Wire guards protect the robot's bare UV-C lamps. Each guard's hoops end in straight legs of 6 mm stainless wire, square to the mounting surface, and each leg needs a foot.

From the leg's axis, an M4 fixing lies 17 mm away, parallel to the lamps. On the tightest mounting flange the edge is 9 mm to one side of the axis, and 27 mm beyond it toward the fixing.

A hand may push a hoop with 100 N along the lamps, 67 mm out from the surface, and two feet share that. The feet see strong ultraviolet light and are wiped with disinfectant. Guards come off whenever a lamp is changed, and hole positions scatter by a few tenths. Quantity: 3,200 a year.

Next to bare UV-C lamps, and under disinfectant, paint would be the weak point. I use 304 stainless, like the wire, and passivate the guard after welding.

The foot is a laser-cut plate, 33 × 16 × 4 mm with 3 mm corners. Its 16 mm width keeps 1 mm inside the flange's edge, and its end stops 2 mm short of the other. The leg enters a drilled 6.1 mm hole, which holds it in place for welding. The M4 fixing has a 5 mm hole, so the guard can shift half a millimetre to find its holes.

A push of 50 N at 67 mm bends the foot with 3,350 N mm. Across the leg's hole, ignoring the weld, that is 3,350/(9.9 × 4²/6) = 127 MPa, below the steel's yield of about 210 MPa.

The part in CadQuery (millimetres):

```python
"""Guard foot."""

import cadquery as cq

COVER_HOLE = 5
HOOP_D = 6
GUARD_FOOT_T = 4
GUARD_FOOT_W = 16
GUARD_REACH = 17


def pierce(plate, points, d):
    """Holes at x, y through a plate that lies on z = 0."""
    holes = cq.Workplane("XY", origin=(0, 0, -1)).pushPoints(points).circle(d / 2).extrude(26)
    return plate.cut(holes)


foot = (
    cq.Workplane("XY")
    .center(-GUARD_REACH / 2, 0)
    .rect(GUARD_REACH + GUARD_FOOT_W, GUARD_FOOT_W)
    .extrude(GUARD_FOOT_T)
    .edges("|Z")
    .fillet(3)
)
foot = pierce(foot, [(0, 0)], HOOP_D + 0.1)
foot = pierce(foot, [(-GUARD_REACH, 0)], COVER_HOLE)

result = foot
```
